Please design the foot of a counter stand that displays a motorcycle footrest kit. Take the post's axis at table level as datum. The post has a 25 mm round foot, which stands on your part 28 mm above the table. The post is 48 mm long, and above it a cross bar has an M8 thread 11 mm deep. One M8 × 70 socket screw from below must hold all three, with its head out of sight and clear of the table.

The displayed kit weighs about 1.6 kg. Its centre is about 100 mm behind the post and 160 mm up, and the stand must not tip. The footprint may be 190 × 140 mm at most. It is used indoors and should be black. We need 400 a year.

The load hangs 100 mm behind the post, so the base must reach backwards and be heavy. I make it a solid block of 6061-T6, 120 mm wide, from 56 mm in front of the post to 108 mm behind. Its volume of about 480 cm³ weighs 1.3 kg and brings the common centre forward to about 65 mm behind the post, well inside the rear edge.

It is milled and powder coated black. The front face slopes back 18 mm, with an 8 mm radius at the top. Behind 58 mm the underside narrows to 44 mm at the rear, under a 4 mm top that keeps its full width.

The counterbore is 14.5 mm across and 15 mm deep, which hides the 8 mm screw head. That leaves 13 mm under the post, so the screw enters the bar by 70 − 13 − 48 = 9 mm.

The part in FreeCAD (millimetres):

```python
"""Stand base."""

import FreeCAD as App
import Part
from FreeCAD import Vector

CLEAR = {6: 6.6, 8: 8.5, 10: 10.5}  # clearance holes
BASE_FRONT, BASE_REAR, BASE_W, BASE_H = -56, 108, 120, 28
BASE_SLOPE, BASE_LIP, BASE_BLEND = 18, 4, 8
BASE_HEEL, BASE_TAIL_W = 58, 44  # behind the heel, the foot narrows under the top
STAND_THREAD, BASE_CBORE_D, BASE_CBORE = 8, 14.5, 15  # one screw through base and post


def prism(points, direction):
    return Part.Face(Part.makePolygon(points + points[:1])).extrude(direction)


base = prism(
    [
        Vector(BASE_FRONT, BASE_W / 2, 0),
        Vector(BASE_REAR, BASE_W / 2, 0),
        Vector(BASE_REAR, BASE_W / 2, BASE_H),
        Vector(BASE_FRONT + BASE_SLOPE, BASE_W / 2, BASE_H),
        Vector(BASE_FRONT, BASE_W / 2, BASE_LIP),
    ],
    Vector(0, -BASE_W, 0),
)
brow = Vector(BASE_FRONT + BASE_SLOPE, 0, BASE_H)
base = base.makeFillet(
    BASE_BLEND, [e for e in base.Edges if e.CenterOfMass.isEqual(brow, 1e-4)]
)

side = prism(
    [
        Vector(BASE_HEEL, -BASE_W / 2, 0),
        Vector(BASE_REAR, -BASE_W / 2, 0),
        Vector(BASE_REAR, -BASE_TAIL_W / 2, 0),
    ],
    Vector(0, 0, BASE_H - BASE_LIP),
)
base = base.cut(side).cut(side.mirror(Vector(0, 0, 0), Vector(0, 1, 0)))

hole = Part.makeCylinder(CLEAR[STAND_THREAD] / 2, BASE_H + 2, Vector(0, 0, -1))
cbore = Part.makeCylinder(BASE_CBORE_D / 2, BASE_CBORE)
result = base.cut(cbore).cut(hole)

Part.show(result)
```
